- Closes one end of a gripper's sliding jaw, so that rollers and needles cannot escape; also presents a screw head to an outside inductive sensor.
- 40,000 a year: one shape for all four jaw ends.
- Datum: axis of the M2 × 5 fixing screw, on the jaw's end face; x towards the channel wall, y up, z outwards.
- Jaw end: tapped hole on the datum, 3.1 deep; two 1.1 mm holes, 0.9 deep, at x −0.6, y ±2.3.
- Channel wall at x 2.3, with 90° roller grooves centred at x 2.1, y ±2, and 1.5 across their flanks. Ceiling at y 4, jaw's lip at y −3.9.
- Plane between the jaws at x −3; 1.5 mm needles stand on it.
- With the jaw open, the body's end is at z 2.8. At least 1.5 mm of the 2 mm screw head must show beyond it.
- It slides 3 mm with the jaw and must touch nothing.

Forty thousand small pieces with pegs, teeth and a rib call for metal injection moulding; cutting each one would cost far more. Steel suits a screw seat this small.

The plate is 0.8 thick and 7.6 high. It stops 0.2 short of the plane between the jaws, so a needle cannot pass, and 0.25 short of the wall. Two square teeth reach on into the wall's roller grooves and shut those as well, again 0.25 clear.

A single screw would let the plate turn into the wall. Two 1 mm pegs, 4.6 apart in their 1.1 holes, limit that to about 1.25°.

A rib in the middle lifts the screw's seat to 2.7 from the jaw. The head then shows 1.9 beyond the body, and 2.3 of thread still engages. The cap is the same above and below its middle, so one mould serves all four ends.

The model, in CadQuery:

```python
"""End cap. Keeps cages and needles in, and holds its screw out as a sensor target. The screw is on z; +x is the wall's side."""

import math

import cadquery as cq

MOUTH = 0.15  # chamfer on the pegs' tips
SCREW_CLEAR = 2.2
CHANNEL_W = 10.6
ROW_GAP = 4
RACE_GAP = 0.4  # between jaw and wall
ROLLER_Y = (CHANNEL_W - RACE_GAP) / 2
CAP_T, CAP_H, CAP_W, CAP_R, CAP_GAP = 0.8, 7.6, 4.85, 0.3, 0.4
RIB_T, RIB_H = 1.9, 3.6
CAP_SCREW_Y = 3
CAP_TOOTH = 1  # closes the wall's V-groove
PEG_Y, PEG_PITCH, PEG_H = 2.4, 4.6, 0.6  # two pegs on its back locate and clock it, so that it stays clear of the channel
PEG_HOLE = 1.1
PEG_PLAY = 0.1

inner = CAP_GAP / 2 - CAP_SCREW_Y
rib = (
    cq.Workplane("YZ", origin=(inner, 0, 0))
    .rect(RIB_H, CAP_T + RIB_T, centered=(True, False))
    .extrude(CAP_W)
)
teeth = (
    cq.Workplane("XY", origin=(ROLLER_Y - CAP_SCREW_Y, 0, 0))
    .rarray(1, ROW_GAP, 1, 2)
    .polygon(4, CAP_TOOTH * math.sqrt(2))
    .extrude(CAP_T)
)
# Pegs that go into the jaw's end
pegs = (
    cq.Workplane("XY", origin=(PEG_Y - CAP_SCREW_Y, 0, 0))
    .rarray(1, PEG_PITCH, 1, 2)
    .circle((PEG_HOLE - PEG_PLAY) / 2)
    .extrude(-PEG_H)
)
cap = (
    cq.Workplane("YZ", origin=(inner, 0, 0))
    .rect(CAP_H, CAP_T, centered=(True, False))
    .extrude(CAP_W)
    .union(rib)
    .edges("|X and (not <Z)")
    .fillet(CAP_R)
    .union(teeth)
    .union(pegs)
    .faces("<Z")
    .edges()
    .chamfer(MOUTH)
    .faces(">Z")
    .workplane(origin=(0, 0, 0))
    .hole(SCREW_CLEAR)
)

result = cap
```
